- Carries the motor that drives 96 pistons, ties two carriage arms together and steadies two guide rods.
- Datum: motor axis, at the bridge's underside; y runs to the rear.
- Arms: inner faces at x ±55.5, with holes for M5 screws at y ±42, 6.35 mm up.
- Motor above: 57 mm square, pilot 38.1 x 1.6 mm, M5 x 16 screws on a 47.14 mm square through a 5 mm flange.
- Rods: 8 mm, at y ±51, fixed below and reaching 16.5 mm up. The bridge is lowered over them.
- A ram, 30 x 124 mm, rises to the underside and stops there. Its nut flange, 26 mm square, and screw heads stand 8 mm above the ram.
- An M8 x 1 sensor at x -8, y -39 detects the ram.
- Load: 500 N along the motor axis, up or down.
- A shroud is 67 mm in front.
- Indoors, 10 to 30 °C. Make 300 a year.

The plate spans 111 mm between the arms with the motor's 500 N in the middle, at most 500 x 111 / 4 = 13.9 N m. The weakest section runs through the motor bore and both rod bores, where 63.7 mm of width is left. There the stress is 13,900 / (63.7 x 12.7² / 6) = 8 N/mm².

So 12.7 mm aluminium 6061-T6 is ample, and the thickness serves the threads: 11 mm for the motor screws, and room for M5 in the side edges. It is milled, with all bores square to one face, and anodised.

The 38.3 mm bore centres the motor and goes right through. The ram's nut flange and its screw heads rise into it, so the ram itself can strike the underside and the carriage stays low.

The rod bores are 8.02 mm, a sliding fit, because the rods are already fixed when the bridge comes down over them. The depth of 118 mm leaves 4 mm of metal outside each.

CAD program (build123d, mm):

```python
"""Bridge."""

from build123d import *

PLATE = 12.7
SLIP = 0.02
PITCH = {3: 0.5, 4: 0.7, 5: 0.8, 6: 1, 8: 1}
SIDES = (-1, 1)
BASE_W = 270
BASE_FRONT = -125
BASE_BACK = 237
FOOT_H = 10
BASE_H = 51
BASE_WALL = 7
BASE_TOP = FOOT_H + BASE_H
FEET = [(s * (BASE_W / 2 - 23), y) for s in SIDES for y in (BASE_FRONT + 23, BASE_BACK - 23)]
NEST_PITCH = 160
NESTS = [(k - 1.5) * NEST_PITCH for k in range(4)]
DECK_X, DECK_Z = -NESTS[1], 65
DECK_RAIL_H = 9.5
DECK_GUIDE_H = 16
DECK_BLOCK_X = 55
SEAT_Z = DECK_Z - DECK_GUIDE_H
CHANNEL_Z = DECK_Z - DECK_RAIL_H - 1
MODULE = 1
TEETH = 18
PINION_Y = 33
PINION_R = MODULE * TEETH / 2
RACK_H = 9.525
INSIDE = 187
HEIGHT = 676
PANEL_Y = 72
BACK_Y = 205
CHIN_Y = -90
CHIN_Z = 409
LEAN = 6
BEZEL_T = 6
SLOT_X = 59.5
CHEEK_X, BAY_W = (INSIDE - PLATE) / 2, INSIDE - 2 * PLATE
SADDLE_Y, SADDLE_H, LIFT_GUIDE_H = 78, 138, 28
UPRIGHT_Y = SADDLE_Y + PLATE + LIFT_GUIDE_H
BAY_Y, SCREW_Y = UPRIGHT_Y + PLATE, UPRIGHT_Y - LIFT_GUIDE_H / 2
LIFT_UP, LIFT_DOWN, RAIL_X, RAIL_L = 3, 108, 37.5, 280
NUT_FLANGE = 5
NUT_HOLES = 18
NEMA23_HOLES = 47.14
NEMA23_PILOT = 38.1
NEMA17_HOLES = 31
NUT_BLOCK_H = 25.4
FLOOR_Z = 360.5
FLOOR_T = 6.35
ARM_Z = FLOOR_Z + FLOOR_T
ARM_T = 7.94
SHROUD_Y = -68.5
BETWEEN_ARMS = 2 * SLOT_X - ARM_T
SHELF_Z, BEARING_Z = ARM_Z + SADDLE_H + LIFT_UP, ARM_Z - LIFT_DOWN
HEAD_D = 94
HEAD_H = 65.3
SEAT_GAP = 0.2
HEAD_Z = FLOOR_Z - SEAT_GAP - HEAD_H
CAM_X = 75
CAM_DROP = 8.5
CAM_L = 41
CLAMP_L = 32
CAM_Z = FLOOR_Z - CAM_DROP
CLAMPS_Y = [(CLAMP_L - HEAD_D) / 2 + k * (CLAMP_L + CAM_L) for k in (0, 1)]
STROKE, BLOW_OUT, EJECT, DRAWN = 31, 1.5, 4.5, 11
SINK, RISE = DRAWN + BLOW_OUT + EJECT, STROKE - DRAWN
BORE_L = 44
SEAL_PLATE_T, PISTON_PLATE_T, DRIVE_PLATE_T = 3, 4, 4.5
PISTON_PLATE_Z = HEAD_Z + BORE_L + SEAL_PLATE_T + SINK
RAM_H = 67
ROD_Y = 51
ROD_D = 8
RAM_Z = PISTON_PLATE_Z + PISTON_PLATE_T + DRIVE_PLATE_T
BRIDGE_Z = RAM_Z + RAM_H + RISE
RAM_SENSOR = (-8, -39)
BOARD_X = 13
BOARD_Z = 135
SPACER_L = 30
BOARD_HOLES = [(a * 60, b * 45) for a in SIDES for b in SIDES]
SUPPLY_X = 15
SUPPLY_Z = 365
SUPPLY_SINK = 3.7
DOWN = (0, 0, -1)
FRONT = (0, -1, 0)
REAR = (0, 1, 0)
RACK = Pos(DECK_X, PINION_Y + PINION_R, DECK_Z - RACK_H)
SHELF = Pos(0, SCREW_Y, SHELF_Z)
NUT_BLOCK = Pos(0, SCREW_Y, ARM_Z)
BRIDGE = Pos(0, 0, BRIDGE_Z)
RAM = Pos(0, 0, RAM_Z)
CLAMPS = [Pos(s * CAM_X, y, CAM_Z) * Rot(0, 0, 90 - 90 * s) for s in SIDES for y in CLAMPS_Y]
SEAL_PLATE = Pos(0, 0, HEAD_Z + BORE_L)
DRIVE_PLATE = Pos(0, 0, PISTON_PLATE_Z + PISTON_PLATE_T)
BEZEL = Pos(0, CHIN_Y, CHIN_Z) * Rot(90 - LEAN, 0, 0)
BOARD = Plane((BOARD_X, BAY_Y + SPACER_L, BOARD_Z), (-1, 0, 0), REAR).location
LIFT_MOTOR = SHELF * Pos(0, 0, PLATE)
PLUNGER_MOTOR = BRIDGE * Pos(0, 0, PLATE)
LEAD_NUTS = [NUT_BLOCK * Pos(0, 0, NUT_BLOCK_H), RAM * Pos(0, 0, RAM_H)]


def facing(way, x, y, z):
    return Plane((x, y, z), z_dir=way).location


def square(a, b=None):
    return [(i * a / 2, j * (b or a) / 2) for i in SIDES for j in SIDES]


LIFT_BLOCKS = [(s * RAIL_X, ARM_Z + z) for s in SIDES for z in (31, SADDLE_H - 31)]
DECK_BLOCK_HOLES, LIFT_BLOCK_HOLES, SUPPLY_HOLES = square(20, 45), square(26), (-39, 39)
RAIL_HOLES = [20 + 60 * k for k in range(5)]
DECK_RAIL_HOLES = [(120 * k - 300, s * 11.5) for k in range(6) for s in SIDES]  # every third pair of the rail's holes
EARTH = facing(REAR, 0, BAY_Y, 225)
CEILING = BASE_TOP - BASE_WALL
SCREWS = {
    "Foot screw": ("ISO4762", 5, 16, [facing(DOWN, x, y, 6) for x, y in FEET]),
    "Deck motor screw": ("ISO10642", 3, 8, [Pos(x, PINION_Y + y, CHANNEL_Z) for x, y in square(NEMA17_HOLES)]),
    "Deck block screw": ("ISO4762", 4, 10, [facing(DOWN, s * DECK_BLOCK_X + x, y, SEAT_Z - 6) for s in SIDES for x, y in DECK_BLOCK_HOLES]),
    "Deck rail screw": ("ISO4762", 4, 12, [facing(DOWN, DECK_X + x, y, DECK_Z - 5) for x, y in DECK_RAIL_HOLES]),
    "Rack screw": ("ISO4762", 3, 12, [RACK * facing(DOWN, 120 * k, 6.5, 3.5) for k in range(-2, 3)]),
    "Frame screw": ("ISO4762", 6, 20, [facing(DOWN, s * CHEEK_X, y, CEILING) for s in SIDES for y in (85, 145, 192)]),
    "Cheek screw": ("ISO4762", 5, 16, [facing((s, 0, 0), s * (INSIDE / 2 - 6), UPRIGHT_Y + PLATE / 2, z) for s in SIDES for z in (85, 230, 400, 490)]),
    "Lift rail screw": ("ISO4762", 4, 18, [facing(FRONT, s * RAIL_X, UPRIGHT_Y - 9.7, SHELF_Z - RAIL_L + z) for s in SIDES for z in RAIL_HOLES]),
    "Bearing block screw": ("ISO4762", 5, 20, [facing(REAR, s * 14.5, BAY_Y, BEARING_Z - PLATE / 2) for s in SIDES]),
    "Shelf screw": ("ISO4762", 6, 25, [Pos(s * x, UPRIGHT_Y + PLATE / 2, SHELF_Z + PLATE) for s in SIDES for x in (38, 58)]),
    "Motor screw": ("ISO4762", 5, 16, [motor * Pos(x, y, 5) for motor in (LIFT_MOTOR, PLUNGER_MOTOR) for x, y in square(NEMA23_HOLES)]),
    "Flange screw": ("ISO4762", 3, 12, [nut * Pos(x, y, NUT_FLANGE) for nut in LEAD_NUTS for x, y in square(NUT_HOLES)]),
    "Saddle screw": ("ISO4762", 4, 12, [facing(FRONT, x + u, SADDLE_Y + 5, z + v) for x, z in LIFT_BLOCKS for u, v in LIFT_BLOCK_HOLES]),
    "Lug screw": ("ISO4762", 5, 16, [facing(FRONT, x, SADDLE_Y + 6, ARM_Z + NUT_BLOCK_H / 2 + z) for x, z in square(29, 12)]),
    "Arm screw": ("ISO4762", 6, 20, [facing((s, 0, 0), s * (SLOT_X + ARM_T / 2), SADDLE_Y + PLATE / 2, ARM_Z + z) for s in SIDES for z in (8, 56, 76)]),
    "Bridge screw": ("ISO4762", 5, 16, [facing((s, 0, 0), s * (SLOT_X + ARM_T / 2), y, BRIDGE_Z + PLATE / 2) for s in SIDES for y in (-42, 42)]),
    "Floor screw": ("ISO10642", 4, 16, [facing(DOWN, s * SLOT_X, y, FLOOR_Z) for s in SIDES for y in (-59, 59)]),
    "Clamp screw": ("ISO4762", 4, 14, [clamp * Pos(6, y, CAM_DROP + FLOOR_T) for clamp in CLAMPS for y in (-7, 7)]),
    "Seal plate screw": ("ISO10642", 3, 10, [SEAL_PLATE * Pos(x, s * 38.3, SEAL_PLATE_T) for s in SIDES for x in (-36, 0, 36)]),
    "Drive plate screw": ("ISO10642", 3, 8, [DRIVE_PLATE * Pos(x, y, DRIVE_PLATE_T) for x, y in square(36, 54) + square(90, 36)]),
    "Shroud screw": ("ISO7380", 3, 8, [facing(FRONT, s * SLOT_X, SHROUD_Y, z) for s in SIDES for z in (420, 445)]),
    "Front panel screw": ("ISO7380", 3, 8, [facing(FRONT, s * CHEEK_X, PANEL_Y, 127 + 125 * k) for s in SIDES for k in range(4)]),
    "Back panel screw": ("ISO7380", 3, 8, [facing(REAR, s * CHEEK_X, BACK_Y, 100 + 265 * k) for s in SIDES for k in range(3)]),
    "Roof screw": ("ISO7380", 3, 8, [Pos(s * CHEEK_X, y, HEIGHT) for s in SIDES for y in (85, 192)]),
    "Bezel screw": ("ISO10642", 3, 10, [BEZEL * Pos(s * 45, 220) for s in SIDES]),
    "Ledge screw": ("ISO7380", 4, 12, [BEZEL * facing(DOWN, s * 45, 20, -BEZEL_T) for s in SIDES]),
    "Cover screw": ("ISO4762", 4, 18, [facing((-s, 0, 0), s * BAY_W / 2, y, z) for s in SIDES for y, z in ((190, 215), (150, 460), (190, 645), (95, 645))]),
    "Supply screw": ("ISO4762", 3, 12, [facing(FRONT, SUPPLY_X, UPRIGHT_Y + SUPPLY_SINK, SUPPLY_Z + z) for z in SUPPLY_HOLES]),
    "Earth stud": ("ISO4762", 4, 25, [EARTH * facing(DOWN, 0, 0, -PLATE)]),
    "Board screw": ("ISO7380", 3, 8, [BOARD * Pos(x, y, 1.6) for x, y in BOARD_HOLES]),
}
ON_Z0 = (Align.CENTER, Align.CENTER, Align.MIN)
CUT = Mode.SUBTRACT


def rounds(d, z0, z1, at=((0, 0),), mode=Mode.ADD):
    with Locations(*at), Locations((0, 0, z0)):
        Cylinder(d / 2, z1 - z0, align=ON_Z0, mode=mode)


def bores(d, z0, z1, at=((0, 0),)):
    rounds(d, z0, z1, at, CUT)


def slabs(w, d, z0, z1, at=((0, 0),), r=0, mode=Mode.ADD):
    with BuildSketch(Plane.XY.offset(z0), mode=Mode.PRIVATE) as plan, Locations(*at):
        RectangleRounded(w, d, r) if r else Rectangle(w, d)
    extrude(plan.sketch, z1 - z0, mode=mode)


def seen_from(origin, places):
    return [origin.inverse() * place for place in places]


def tapped_holes(origin, *names, through=False):
    """Threads that run two pitches past these screws, with the tap drill two more."""
    for _, d, length, places in map(SCREWS.get, names):
        bores(d, -length - (PLATE if through else 2 * PITCH[d]), 0, seen_from(origin, places))
        bores(d - PITCH[d], -length - 4 * PITCH[d], 0, seen_from(origin, places))


with BuildPart() as bridge:
    slabs(BETWEEN_ARMS, 2 * ROD_Y + 16, 0, PLATE)
    bores(NEMA23_PILOT + 0.2, 0, PLATE)
    bores(ROD_D + SLIP, 0, PLATE, [(0, s * ROD_Y) for s in SIDES])
    bores(8, 0, PLATE, [RAM_SENSOR])
    tapped_holes(BRIDGE, "Motor screw", through=True)
    tapped_holes(BRIDGE, "Bridge screw")

result = bridge.part
```
